In an auto-reverse car cassette player this part carries a rubber roller, 10.5 mm across on a 1.5 mm pin, against a 2 mm capstan, and draws it back 3.8 mm for winding; one design serves both capstans. With x measured from the capstan away from the cassette, and heights from the deck plate, the roller's middle is 10 mm up and its hub starts at 3.9 mm; the capstan's bush reaches x = 2.58 mm, apart from its opening for the roller, the cassette covers everything up to x = 4.2 mm from 4.0 mm upward, and two rivets at x = 16 and 23.5 mm have 3 mm shoulders 1 mm high under 5 mm heads. A spring 3.2 mm inside pushes 9.5 mm up with 3.1 N in play and 4.8 N drawn back, its other end on a wall at x = 42.2 mm and 12.2 mm long in play; a cam 0.8 mm thick on the plate works a 3 mm follower at x = -7.8 mm, 5.25 mm to one side, over a 3.2 mm guide slot, a leaf presses the part down with about 1 N, and 400,000 are needed a year.

It slides on steel without oil and combines many small features, so it is one acetal moulding. The shoe is 3.8 mm high and passes under the cassette with 0.2 mm to spare. Skirts widen it to 13 mm against tipping.

One 3.2 mm slot runs on both rivets' shoulders, with a 0.9 mm floor under the heads. It allows the 3.8 mm retreat and 0.7 mm beyond the play position, so the capstan stops the roller, not the slot's end.

The pin is pressed into a 1.47 mm hole, 3 mm or two diameters from the front edge. That edge is 0.67 mm off the bush when the roller just touches the capstan, and nearer in play by as much as the rubber is squeezed. It is a tight gap to watch in heat, which softens the rubber; the acetal's own growth over 60 K takes only 3 x 0.00011 x 60 = 0.02 mm.

A post 2.8 mm thick lifts the spring's 2 mm square spigot to roller height, so the spring pushes nearly in line with the nip. Drawn back, it bends to 4.8 x 5.7 / 7.3 = 4 MPa. A long finger carries the follower, and a peg under it runs in the plate's slot to take the cam's side thrust.

The model, in CadQuery:

```python
"""Pinch carrier. The roller's pin is pressed in, two diameters from the nearest edge.

The part's x = 0 lies 6 mm from the capstan's middle, away from the cassette, and z = 0 on the deck plate.
CAPSTANS, NOSE_X, CARRIER_X and CARRIER_RIVETS are places on the deck, where the capstan is at x = 31.
"""

import cadquery as cq

T = 0.8
CAPSTANS = [(31, s * 24) for s in (-1, 1)]
SHAFT = 2
TIGHT = 0.03
ROLLER_R = 5.25
PIN = 1.5
SHOE_H = 3.8
STROKE = 3.8
NOSE_X = 23.2
NOSE_Y = 5.25
SPARE = 0.7
CARRIER_X = 37
CARRIER_L = 24
CARRIER_RIVETS = (47, 54.5)
PIN_X = CAPSTANS[0][0] + SHAFT / 2 + ROLLER_R - CARRIER_X  # on its carrier; the squeezed roller keeps its hub off the cassette, and the carrier off the bush
SPRING_Z = (9.5, 2.8, 9.5)  # heights of the deck's three carrier springs; this part uses the first, 0.5 below the middle of the nip
RIVET = 3
RUN = 3.2


def block(x0, x1, y0, y1, z0, z1):
    return cq.Workplane("XY", origin=(x0, y0, z0)).box(x1 - x0, y1 - y0, z1 - z0, centered=False)


def slot(x0, x1, y, w, z, h):
    return cq.Workplane("XY", origin=((x0 + x1) / 2, y, z)).slot2D(x1 - x0 + w, w).extrude(h)


SKIRT_H = 1.8


def carrier(spring_z, pin_x=0):
    """A shoe that slides on two rivets and on skirts, with a spigot for its spring."""
    a, b = CARRIER_RIVETS[0] - CARRIER_X - STROKE - 0.2, CARRIER_RIVETS[1] - CARRIER_X + SPARE
    shoe = block(pin_x - 2 * PIN, CARRIER_L, -4.3, 4.3, 0, SHOE_H).edges("|Z").fillet(1)
    skirts = block(5, CARRIER_L - 1, -6.5, 6.5, 0, SKIRT_H).edges("|Z").fillet(1)
    body = shoe.union(skirts)
    for w, z in ((RUN, 0), (5.4, 0.9)):
        body = body.cut(slot(a, b, 0, w, z, SHOE_H))
    return body.union(block(CARRIER_L - 1, CARRIER_L + 7, -1, 1, spring_z - 1, spring_z + 1))


post = (
    cq.Workplane("XY", origin=(CARRIER_L - 1.4, 0, SHOE_H))
    .rect(2.8, 5.6)
    .extrude(SPRING_Z[0] + 2.2 - SHOE_H, taper=0.7)
)
nose = slot(NOSE_X - CARRIER_X, 3, NOSE_Y, RIVET, 0, 2.5)
nose_tip = (
    cq.Workplane("XY", origin=(NOSE_X - CARRIER_X, NOSE_Y, 0.1 - T))
    .circle(RIVET / 2)
    .extrude(T - 0.1)
)
pin_hole = cq.Workplane("XY", origin=(PIN_X, 0, 0)).circle((PIN - TIGHT) / 2).extrude(SHOE_H)

result = carrier(SPRING_Z[0], PIN_X).union(post).union(nose).union(nose_tip).cut(pin_hole)
```
